This short bar links the cart's handle to its steering.

Datum: the upright axis on which it swings, at the bar's mid-height. A steel sleeve, 22 mm outside and 42 mm long, is welded through it there. A 14 mm steering pin is welded in 41 mm ahead and hangs down to the tie bar. The fork that holds the handle has a flat back, 41 mm wide and 39 mm high, which is welded on 174 mm ahead. A 3 mm stop plate is welded flat to the underside. If the bar is hollow, its rear end gets a bought push-in plug, 13 mm deep.

The handle's bolt is 219 mm ahead of datum, and a tug there lifts with 177 N. Sheet metal passes 27 mm above datum.

Outdoor use. 50,000 a year, sawn and drilled only.

Box tube gives the flat faces that the fork and stop plate need, and holes through it hold sleeve and pin at two heights. I use stock 30 x 20 x 1.5 mm tube in S355, laid flat, which stays well below the sheet above.

The weakest place is the sleeve's hole, 22.2 mm in a 30 mm face. The tug gives 177 N x 219 mm = 38.8 Nm there, about 145 MPa even if the welded sleeve adds nothing.

The steering pin's hole is 14.2 mm. Both holes go through both walls and are drilled in one jig, since their 41 mm spacing sets the steering.

The tube is sawn to 203 mm: 174 mm forward to the fork and 29 mm back. The rear part leaves the plug 5 mm clear of the sleeve.

The model, in OpenSCAD:

```openscad
// Drawbar.

$fn = 96;

FRONT_X = -404;
// the tube of drawbar and axle beam
BOX_W = 30;
BOX_H = 20;
BOX_WALL = 1.5;
BOX_R = 3;
BOX_HOLE = 22.2;
ARM_L = 41;
TIE_PIN_D = 14;
DRAW_TAIL = 29;
HANDLE_X = -623;
FORK_L = 45;
DRAW_NOSE = HANDLE_X + FORK_L - FRONT_X;
DRAW_HOLES = [[-ARM_L, TIE_PIN_D + 0.2], [0, BOX_HOLE]];  // [x, diameter]

module rounded_rect(w, h, r) {
    offset(r = r)
        square([w - 2 * r, h - 2 * r], center = true);
}

module box(start, end, holes) {
    difference() {
        translate([start, 0, 0])
            rotate([90, 0, 90])
                linear_extrude(height = end - start)
                    difference() {
                        rounded_rect(BOX_W, BOX_H, BOX_R);
                        rounded_rect(BOX_W - 2 * BOX_WALL, BOX_H - 2 * BOX_WALL, BOX_R - BOX_WALL);
                    }
        for (hole = holes)
            translate([hole[0], 0, 0])
                cylinder(h = 2 * BOX_H, d = hole[1], center = true);
    }
}

box(DRAW_NOSE, DRAW_TAIL, DRAW_HOLES);
```
